Design the cuff that holds the right calf to the shank of a powered knee brace. Take the calf's axis and the height of the frame's screws as datum; angles run from the outer side round the front.

The calf measures 100 mm across with its 6 mm lining. The leg comes in from the inner back, so the space from 32° round the front and inner side to 265° stays open. The frame offers a flat face 38 mm wide, 59 mm from the axis, from 11 mm below to 10 mm above the datum, with two M5 threads 18 mm apart at datum height. Screws go in from the leg's side.

Two straps lie 31 mm above and below the datum, each on pairs of 4 mm rivets, 13 mm apart in height, at 21° and 276°. The strap end at 276° sits 2 mm higher. A shin pad begins 58 mm above the datum.

Load: 375 N fore and aft at each step. Quantity: three a year.

With 233° left open, this is a 127° shell that hangs from one side, so bending at the frame decides its shape. The load gives 375 × 59 = 22 N m. A 4 mm wall 104 mm high would see about 80 MPa, which breaks PA12 and in time cracks printed aluminium too. One rib, 21 mm high and up to 17 mm deep, runs round the back at the frame's height and brings it to about 14 MPa where it is whole. Its lip hooks 8 mm behind the frame's edge. But between that edge and the bore only 12.1 mm is left, and there 375 × 53 = 20 N m makes about 39 MPa. PA12 breaks near 48 MPa, and cracks far below that under a load that comes at each step, so PA12 is too weak here. I choose printed aluminium AlSi10Mg, which yields above 150 MPa and, with its skin as printed, bears about 60 MPa over millions of steps. The shell then weighs about 215 g, against 80 g in PA12.

I print it, since three a year don't pay for a mould and the rib then costs only powder and some supports to cut off. The shell is a plain 50 mm inside radius and ends 52 mm above the datum, clear of the shin pad.

The two screws seat on 8 mm of solid wall in 16 mm recesses for large washers. The higher strap ends get 2 mm bosses, and 5 mm vents lie off the rib.

CAD program (CadQuery, mm):

```python
"""Calf shell, printed in aluminium AlSi10Mg. z runs up the calf's axis from the knee's height, so the brief's datum is z = -160; x points to the frame and y to the front.
Levels across the leg, such as the screw seat's -27, count from the frame's own zero, 78 mm outside the calf's axis."""

import math
import cadquery as cq

CLEAR = {2: 2.4, 2.5: 2.9, 3: 3.4, 4: 4.5, 5: 5.5}
SHELL_WASHER = (5.3, 15, 1)
SHANK_SLIDE_Z = (-10, 2)
SHANK_MID = sum(SHANK_SLIDE_Z) / 2
CHEEK_W = 38
CHEEK_T = 15
CHEEK_TOP = -150
CALF_SCREWS = [(-9, -160), (9, -160)]
SHELL_WALL = 4
SHELL_CORNER = 16
VENT_D = 5
WEBBING_T = 2
RIVET_D = 4
RIVET_IN = 11
RIVET_PITCH = 13
CALF_CUFF = dict(centre=(0, -78), lands=[(50, -212, -168), (50, -152, -108)], opening=(32, 265), straps=[(0, -191, 28, 72, 34), (1, -129, 28, 72, 34)],
                 saddle=(CHEEK_W, (-171, CHEEK_TOP), SHANK_MID - CHEEK_T, CALF_SCREWS, -27), ribs=[(54, -171, CHEEK_TOP)])  # open to the inner back, where the leg comes in
RIB_DEPTH, RIB_SHIFT, RIB_ANGLE, RIB_LIP = 17, 12, 300, 8  # deepest at that angle, and still 14 mm deep where the opening cuts it off; the lip hooks behind the frame


def polar(radius, angle):
    return radius * math.cos(math.radians(angle)), radius * math.sin(math.radians(angle))


def level(z):
    return cq.Workplane("XY", origin=(0, 0, z))


def hull(z, *circles):
    """The line round circles (x, y, radius), counter-clockwise, at level z."""
    ways = [math.atan2(b[1] - a[1], b[0] - a[0]) - math.acos((a[2] - b[2]) / math.dist(a[:2], b[:2])) for a, b in zip(circles, circles[1:] + circles[:1])]
    arcs = []
    for k, (x, y, r) in enumerate(circles):
        sweep = (ways[k] - ways[k - 1]) % math.tau
        arcs.append([(x + r * math.cos(ways[k - 1] + sweep * f), y + r * math.sin(ways[k - 1] + sweep * f)) for f in (0, 0.5, 1)])
    line = level(z).moveTo(*arcs[-1][2])
    for start, middle, end in arcs:
        line = line.lineTo(*start).threePointArc(middle, end)
    return line.close()


def across(width):
    return -width / 2, width / 2


def rounds(points, d, x, angle=0):
    """Cylinders at points (y, z) between two distances along x, turned about the calf's axis."""
    return (
        cq.Workplane("YZ", origin=(x[0], 0, 0))
        .pushPoints(points)
        .circle(d / 2)
        .extrude(x[1] - x[0])
        .rotate((0, 0, 0), (0, 0, 1), angle)
    )


def rivet_angles(cuff):
    return cuff["opening"][0] - RIVET_IN, cuff["opening"][1] + RIVET_IN


cuff = CALF_CUFF
lands, (first, last), (x, z), (width, band, face, screws, seat) = cuff["lands"], cuff["opening"], cuff["centre"], cuff["saddle"]
(r0, low, _), (r1, _, high) = lands
band_h = band[1] - band[0]

# the saddle
piece = hull(band[0], (r0 - 30, 0, 34), (face - z - 2, x - width / 2 + 2, 2), (face - z - 2, x + width / 2 - 2, 2)).extrude(band_h)

for r, bottom, top in cuff["ribs"]:
    rib = hull(bottom, (*polar(RIB_SHIFT, RIB_ANGLE), r + RIB_DEPTH - RIB_SHIFT), (face - z + RIB_LIP - 6, -width / 2 - 6, 6)).extrude(top - bottom)
    frame = level(bottom).moveTo(face - z, -width / 2 - 0.3).lineTo(2 * r1, -width / 2 - 0.3).lineTo(2 * r1, r1).lineTo(face - z, r1).close().extrude(top - bottom)
    piece = piece.union(rib.cut(frame))

piece = piece.cut(level(band[0]).circle(r0 + SHELL_WALL / 2).extrude(band_h))
opening = [(0, 0), *(polar(3 * r1, angle) for angle in (first, 90, (90 + last) / 2, last))]
piece = piece.cut(level(band[0]).polyline(opening).close().extrude(band_h))

shell = (
    cq.Workplane("XZ")
    .polyline([(r0, low), (r0 + SHELL_WALL, low), (r1 + SHELL_WALL, high), (r1, high)])
    .close()
    .revolve(360 - last + first, (0, 0), (0, 1))
    .edges("%LINE and (not |Z)")
    .fillet(SHELL_CORNER)
    .rotate((0, 0, 0), (0, 0, 1), last)
)
piece = piece.union(shell)

vents = [(angle + 9 * (row % 2), height) for row, height in enumerate(range(low + 16, high - 10, 24)) for angle in range(last + 24, 335, 18)]
for angle, height in vents:
    if not band[0] - VENT_D < height < band[1] + VENT_D:
        piece = piece.cut(rounds([(0, height)], VENT_D, (0, r1 + 2 * SHELL_WALL), angle))

for land, height, *_ in cuff["straps"]:  # seats of the rivets; that of the strap end at 276° stands one webbing higher
    r = lands[land][0]
    rivets = [(0, height + u) for u in across(RIVET_PITCH)]
    for angle, rise in zip(rivet_angles(cuff), (0, WEBBING_T)):
        if rise:
            piece = piece.union(rounds(rivets, 11, (r + 1, r + SHELL_WALL + rise), angle))
        piece = piece.cut(rounds(rivets, RIVET_D + 0.2, (r - 1, r + 2 * SHELL_WALL), angle))
        piece = piece.cut(rounds(rivets, 8, (r - 1, r + 1), angle))

for u, height in screws:
    piece = piece.cut(rounds([(x - u, height)], CLEAR[5], (0, face - z)))
    piece = piece.cut(rounds([(x - u, height)], SHELL_WASHER[1] + 1, (0, seat - z)))

result = piece
```
